- A flat service door stands off the left side of a robot's column. This piece roofs the gap above the door and finishes its front edge.
- Datum: the front edge line, at deck level, of the door with this piece on. Plus is forward and up; depth runs inward from the bare door's outer face.
- The front edge leans back 3.5 degrees. The column's rear edge is at -173.
- Column wall: 34.5 deep. Leave a hair's gap, so that paint doesn't rub.
- Door: top edge at 279, with holes for M3 studs at (-154, 268), (-54, 268), (-24, 170) and (-16, 30).
- The door's front flange lies 1.5 behind that front edge and has M4 threads 14.5 deep, at heights 66 and 266.
- Nothing may show on the outer face.
- Rain and sun; it comes off with the door.
- 100 yearly.

Rain falls into the gap above the door, so the trim needs a roof as well as a face. One blank of 1.5 mm 5052 gives both: an L-shaped face with bands 25 mm wide along the top and front, and two flanges folded inward from its outer edges.

The top flange reaches over the door to within 0.5 mm of the column wall and keeps off falling rain. It lies level, so water that runs down the wall still gets through the gap; the collar round the column's opening, sealed against the door, keeps that out. The front flange covers the door's own flange and takes two M4 screws through 5 mm holes. The flanges come together at the leaning upper corner, which follows the 3.5 degrees of the front edge. The model leaves this seam open, 0.3 mm at its root; it is welded shut and ground flush before painting, or rain would run in.

The face is held by four M3 studs pressed in from outside, flush with the sheet, with nuts behind the door. No screw shows there. The laser cuts the slanted outline at no extra cost, so the small number is no burden.

The model, in build123d:

```python
"""Left trim, built as the right one and mirrored.

x is forward, y left and z up from the deck. The origin lies in the column's middle plane,
24 behind the trim's front face at deck level and 111.5 inward of the door's outer face.
"""

from math import acos, degrees, radians, tan
from build123d import *

SKIN, WALL = 1.5, 2  # sheet of trim and door; sheet of the column
COLUMN_Y = 77
COLUMN_REAR = -149
DOOR_H, DOOR_FRONT, DOOR_LEAN, DOOR_POST, TRIM_W = 283, 24, 3.5, 35, 25
DOOR_Y = COLUMN_Y - WALL + DOOR_POST + SKIN
TRIM_SCREW_Y = 97
TRIM_SCREWS_Z = (66, 266)
TRIM_STUDS = [(-130, 268), (-30, 268), (0, 170), (8, 30)]
PAN_X = -60
RIGHT = (0, -1, 0)
UNDER = (Align.CENTER, Align.CENTER, Align.MAX)
CUT = Mode.SUBTRACT


def facing(way, points):
    """Places of holes and their screws: z points out of the work."""
    return [Plane(p, z_dir=way).location for p in points]


def drill(places, d, depth):
    with Locations(*places):
        Cylinder(d / 2, depth, align=UNDER, mode=CUT)


def fold(facets, t, inside):
    """Sheet-metal feature. Facets are the outside faces; each is bent from the first earlier one that it shares an edge with, and other shared edges are open corners for a weld."""
    facets = [[Vector(p) for p in facet] for facet in facets]
    normals = [(f[1] - f[0]).cross(f[2] - f[1]).normalized() for f in facets]
    normals = [n if n.dot(f[0] - Vector(inside)) > 0 else -n for n, f in zip(normals, facets)]
    flats, bends = [list(f) for f in facets], []

    def set_back(k, p, along, by):
        inward = normals[k].cross(along)
        inward *= 1 if sum(inward.dot(q - p) for q in facets[k]) > 0 else -1
        kept = []
        for a, b in zip(flats[k], flats[k][1:] + flats[k][:1]):
            da, db = inward.dot(a - p) - by, inward.dot(b - p) - by
            kept += [a] * (da >= 0) + ([a + (b - a) * (da / (da - db))] if da * db < 0 else [])
        flats[k] = kept
        return p + inward * by, inward

    for k in range(1, len(facets)):
        shared = [(j, edge) for j in range(k) if len(edge := [p for p in facets[k] if p in facets[j]]) == 2]
        for count, (j, (p, q)) in enumerate(shared):
            along, half = (q - p).normalized(), acos(normals[j].dot(normals[k])) / 2
            roots = [set_back(i, p, along, t * tan(half) + 0.2 if count else 2 * t * tan(half)) for i in (j, k)]
            bends += [] if count else [(j, k, along, roots, degrees(2 * half))]
    for flat, normal in zip(flats, normals):
        extrude(Face(Wire.make_polygon(flat)), t, dir=-normal)
    for j, k, along, roots, angle in bends:
        spans = [[along.dot(q - p) for q in flats[i] if abs(inward.dot(q - p)) < 1e-6] for i, (p, inward) in zip((j, k), roots)]
        a, b = (roots[0][0] + along * s for s in (max(map(min, spans)) + t, min(map(max, spans)) - t))
        down = normals[j] * -t
        revolve(Face(Wire.make_polygon([a, b, b + down, a + down])), Axis(a + down * 2, normals[j].cross(normals[k])), angle)


def on_side(points, y=0):
    return facing(RIGHT, [(x, y, z) for x, z in points])


def door_edge(z):
    return DOOR_FRONT - z * tan(radians(DOOR_LEAN))


def trim_screws(s):
    return facing((1, 0, tan(radians(DOOR_LEAN))), [(door_edge(z), s * TRIM_SCREW_Y, z) for z in TRIM_SCREWS_Z])


def make_right_trim():
    out, wall = -DOOR_Y - SKIN, -COLUMN_Y - 0.5
    rear, corner, foot = ((COLUMN_REAR, DOOR_H), (door_edge(DOOR_H), DOOR_H), (door_edge(1), 1))
    at = lambda y, *points: [(x, y, z) for x, z in points]
    face = at(out, rear, corner, foot, (foot[0] - TRIM_W, 1), (door_edge(DOOR_H - TRIM_W) - TRIM_W, DOOR_H - TRIM_W), (COLUMN_REAR, DOOR_H - TRIM_W))
    with BuildPart() as trim:
        fold([face, at(out, rear, corner) + at(wall, corner, rear), at(out, corner, foot) + at(wall, foot, corner)], SKIN, (PAN_X, 0, DOOR_H / 2))
        drill(on_side(TRIM_STUDS, out), 3, SKIN)
        drill(trim_screws(-1), 5, SKIN)
    return trim.part


piece = make_right_trim()

with BuildPart() as mirrored:
    mirror(piece, Plane.XZ)

result = mirrored.part
```
